Design the straight edge that cabinet doors are pushed against on a hinge boring machine. Doors are 16 to 25 mm thick and push with up to 100 N. It lies level with the table, and its door face is 12.5 mm in front of the line of its two M6 clamp screws. These are 434 mm apart and enter 9.4 mm from below into sliding nuts 16 × 16 × 6 mm.

On top, two stop blocks 30 mm long slide and clamp anywhere, with their outer ends up to 243 mm from the middle. Each has a 7.6 mm wide tongue, the same kind of nut, and a screw that reaches 11 mm down. A 12 × 0.8 mm rule runs along the door face, centred 13.5 mm above the table, and must not touch the door. Behind the screw line there is 14 mm of free space. Yearly need: 400.

The nuts must slide along both top and bottom, which means a constant section with two T-slots. Extruding 6063-T6 gives both slots and the rule's seat in one pass. The bar is then sawn to 500 mm, 7 mm past the stop blocks at each end.

The section is 25 mm deep, so it reaches 12.5 mm behind the screws, and 28 mm high, 3 mm above the thickest door. Each slot has an 8 mm neck for the tongue, 3 mm lips, and a 17 × 6.4 mm chamber for the nut. A central groove goes 12 mm deep so that the 11 mm screw tip cannot bottom. That leaves a 4 mm web in the middle and 4 mm side walls, or 3 mm where the rule's seat overlaps the chambers.

A seat 12.4 mm high and 1 mm deep keeps the rule 0.2 mm behind the door face.

With 100 N midway between the screws, the bar bends 100 × 434³ / (48 × 69,000 × 29,000) = 0.09 mm.

The model, in CadQuery:

```python
"""Fence. Origin: in the middle of the bar, 14 mm above the table; the door face looks toward -Y."""

import cadquery as cq

BREAK = 0.5
SCALE_W = 12
SCALE_PLAY = 0.4
SCALE_SEAT = 1
FENCE_L = 500
FENCE_D = 25
FENCE_H = 28
RULE_H = 13.5
T_NECK = 8
T_LIP = 3
T_W = 17
T_H = 6.4
T_DEEP = 12

t_z = FENCE_H / 2 - T_LIP - T_H / 2

necks = (
    cq.Workplane("YZ")
    .pushPoints([(0, FENCE_H / 2), (0, -FENCE_H / 2)])
    .box(T_NECK, 2 * T_DEEP, FENCE_L)
)
slots = (
    cq.Workplane("YZ")
    .pushPoints([(0, t_z), (0, -t_z)])
    .box(T_W, T_H, FENCE_L)
)
scale_seat = (
    cq.Workplane("YZ")
    .center(-FENCE_D / 2, RULE_H - FENCE_H / 2)
    .box(2 * SCALE_SEAT, SCALE_W + SCALE_PLAY, FENCE_L)
)

result = (
    cq.Workplane("XY")
    .box(FENCE_L, FENCE_D, FENCE_H)
    .cut(necks)
    .cut(slots)
    .edges("|X")
    .fillet(BREAK)
    .cut(scale_seat)
)
```
